The flight controller of a drone measures vibration as if it were motion, so it rides on four soft silicone dampers. This tray lies between them. The controller is 44 x 36 mm, weighs 22 g and is taped on top. The dampers stand in a rectangle of 30 x 24 mm about the same centre. Each has a stiffness of 0.25 N/mm and a 5 mm neck that grips 1.5 mm of material, with a barb above it 7 mm wide and 1.5 mm high. The rotors turn at 58 Hz in hover. Quantity, 100 a year.

The dampers together give 1 N/mm. With the 22 g controller alone they would resonate at 34 Hz, and about half of the rotors' 58 Hz shake would still come through. More mass lowers that, so here weight is useful.

A solid aluminium tray of 44 x 36 x 4 mm weighs 15 g. The 37 g on the dampers then resonate at 26 Hz, and by the undamped formula about a quarter of the shake gets through.

The thickness also hides the barbs. Each 5 mm hole has a counterbore 8 mm wide and 2.5 mm deep, which leaves the 1.5 mm that the neck grips and keeps the barb below the surface. The controller can be taped flat over it. The tray is milled from 6061 plate, with its corners rounded to 3 mm.

CAD program (CadQuery, mm):

```python
"""Controller tray. Thick, for its mass on the dampers, whose barbs are sunk under the controller."""

import cadquery as cq

FC_TRAY = (44, 36, 4)
DAMPERS = (15, 12)
DAMPER_HOLE = 5
DAMPER_NECK = 1.5
DAMPER_SEAT = 8


def corners(x, y):
    return [(x, y), (-x, y), (-x, -y), (x, -y)]


tray = (
    cq.Workplane("XY")
    .box(*FC_TRAY, centered=(True, True, False))
    .edges("|Z")
    .fillet(3)
    .faces(">Z")
    .workplane(origin=(0, 0, FC_TRAY[2]))
    .pushPoints(corners(*DAMPERS))
    .cboreHole(DAMPER_HOLE, DAMPER_SEAT, FC_TRAY[2] - DAMPER_NECK)
)

result = tray
```
